A microplate reader keeps its plate at up to 40 °C in a dark chamber; this part keeps the heated roof's warmth out of the metal deck above, and shuts the deck's spare slots and screw holes over the chamber, all within x = ±136 mm, against room light. Measured from the instrument's middle, with y to the rear, there are 7.5 mm between deck and heater (up to 60 °C), end walls at y = -207.4 and 219, and cable bushes at x = -144 and 141.5. Two 16 mm lens tubes at (-35, -32) and (-11, -56), a 3 mm probe at (40, -162), a 4 mm bolt at (92, -175) and 6 mm spacers at (-113, -177), (69, -177), (-100, -90), (36, -90), (69, 81) and (-113, 81) pass through it, in 1,200 instruments a year.

One sheet has to hold back heat and light, and it carries nothing. I use black foam, 6 mm thick, stuck to the deck. That leaves 1.5 mm of air over the heater.

The sheet is a single piece, because a joint between pieces could let light through from the slots above. It runs the full 426.4 mm between the end walls. Across, it goes from x = -140 to 138, which covers the outermost screw holes by at least 2 mm and stays 3.5 mm or more from the cable bushes.

The lens tubes get 17.5 mm holes, 0.75 mm clear all round, so that a tube can move up and down without rubbing. Spacers and bolt get 7 mm holes and the probe 8 mm. The spacers stand on the deck itself, so the soft foam doesn't set the height of the roof.

A steel-rule die cuts the outline and all ten holes in one stroke.

The part in CadQuery (millimetres):

```python
"""Roof insulation."""

from functools import cache
import cadquery as cq

TRAY_T = 3
TRAY_Y = (-210.4, 222)
HEATER_R = 3
FOAM_T = 6
SPACER_D = 6
ROOF_SCREWS = [(-113, -177), (69, -177), (-100, -90), (36, -90), (69, 81), (-113, 81)]
ROOF_FOAM_X, AIR_PROBE = (-140, 138), (40, -162)
LOCK_STORE = (92, -175)
HEAD_AT = (-35, -32)
ABSORBANCE = (24, -24)
SNOUT_D = 16


def corners(x, y):
    """A rectangle's corners."""
    return [(x[0], y[0]), (x[1], y[0]), (x[1], y[1]), (x[0], y[1])]


def sized(d, points):
    return [(*point, d) for point in points]


ROOF_WAYS = sized(SNOUT_D + 1.5, [HEAD_AT, (HEAD_AT[0] + ABSORBANCE[0], HEAD_AT[1] + ABSORBANCE[1])]) + sized(8, [AIR_PROBE])
ROOF_FOAM = corners(ROOF_FOAM_X, (TRAY_Y[0] + TRAY_T, TRAY_Y[1] - TRAY_T)), ROOF_WAYS + sized(SPACER_D + 1, ROOF_SCREWS + [LOCK_STORE])


def layer(t, outline, holes):
    """One sheet of the incubator, with holes (x, y, diameter)."""
    sheet = cq.Workplane("XY").polyline(outline).close().extrude(t).edges("|Z").fillet(HEATER_R)
    for x, y, d in holes:
        sheet = sheet.faces(">Z").workplane(origin=(0, 0, 0)).pushPoints([(x, y)]).hole(d)
    return sheet


@cache
def make_roof_insulation():
    """Stuck under the deck from end wall to end wall; it also shuts the deck's spare holes against light."""
    return layer(FOAM_T, *ROOF_FOAM)


result = make_roof_insulation()
```
